The lower, fixed half of a lamp arm's elbow holds a pivot on which a brass upper half, 19 mm across, turns and rubs. From the mating face as datum, going down: a hollow M9 x 0.75 screw enters 5.5 mm, its 9.96 mm shoulder tightened against the face; a 10 mm tube enters sideways at 10.5 mm and ends 6.5 mm from the pivot axis. A 2 x 10 mm spring pin must stand 2 mm up from the face at 7.4 mm radius, opposite the tube, as the stop. A flat cord, 5.6 x 2.8 mm, turns from tube to screw on a 9 mm radius and is looped out by hand from below, where a cap with a knurled 13.08 mm plug, 3 mm long, closes the opening. A press on the lamp's head brings 5.5 Nm to the tube's joint and pulls the screw with about 330 N. Dry rooms; 20,000 a year.

The mating half is brass, so this one is steel: the pair rubs without seizing. With an internal thread and several drilled holes, free-cutting steel bar is the choice, turned to 19 mm to match the other half and 19.5 mm long.

The floor behind the mating face is 5 mm thick and tapped right through. After the screw's relief about five turns carry the 330 N. Beyond it an 11 mm well gives the cord room to bend and to be looped out, and a 13 mm mouth, 3.2 deep, takes the cap with 0.08 mm of press.

The side hole is 10.1 mm, for silver brazing. Only 2.3 mm of tube sits in the wall on average, so the joint sees 5.5 Nm / (π x 5² x 2.3 mm³) = 30 MPa. The pin's hole is 9 mm deep, a little more than the 8 needed, and leaves 0.9 mm of wall to the well.

The part in FreeCAD (millimetres):

```python
"""Elbow lower. Drawn upside down."""

import FreeCAD as App
import Part
from FreeCAD import Vector
from math import radians, tan

EDGE = 0.3
FINE_EDGE = 0.2
PIVOT_M = 9
LINK_RISE = 21
BARREL_D, BARREL_H = 19, 19.5  # when the arm is folded, the like barrels at its other end, 21 apart, clear each other by 1.5, less 0.8 of sag
LINK_HOLE = 10.1
LINK_DRILL = 7.5
WELL_D = 11
WELL_END = 5.5
ELBOW_BORE = 13
MOUTH_DEPTH = 3.2
PIN_D = 2
PIN_DEPTH = 9
PIN_R = 7.4

# barrel, with the seat of a cap in its upper end
barrel = Part.makeCylinder(BARREL_D / 2, BARREL_H)
rims = [e for e in barrel.Edges if isinstance(e.Curve, Part.Circle)]
barrel = barrel.makeChamfer(FINE_EDGE, rims)
mouth = Part.makeCylinder(ELBOW_BORE / 2, MOUTH_DEPTH, Vector(0, 0, BARREL_H - MOUTH_DEPTH))
mouth_edge = Part.makeCone(
    ELBOW_BORE / 2, ELBOW_BORE / 2 + EDGE, EDGE, Vector(0, 0, BARREL_H - EDGE)
)
barrel = barrel.cut(mouth).cut(mouth_edge)

# pivot hole and the well above it
pivot = Part.makeCylinder(PIVOT_M / 2, BARREL_H)
well = Part.makeCylinder(WELL_D / 2, BARREL_H, Vector(0, 0, LINK_RISE / 2 - WELL_END))

# link hole, from the side into the well
link_hole = Part.makeCylinder(
    LINK_HOLE / 2,
    LINK_DRILL + 1,  # 1 proud of the barrel
    Vector(BARREL_D / 2 - LINK_DRILL, 0, LINK_RISE / 2),
    Vector(1, 0, 0),
)

# blind pin hole with its drill point
point = PIN_D / 2 / tan(radians(59))
pin_hole = Part.makeCylinder(PIN_D / 2, PIN_DEPTH, Vector(-PIN_R, 0, 0)).fuse(
    Part.makeCone(PIN_D / 2, 0, point, Vector(-PIN_R, 0, PIN_DEPTH))
)

result = barrel.cut(pivot).cut(well).cut(link_hole).cut(pin_hole)
Part.show(result)
```
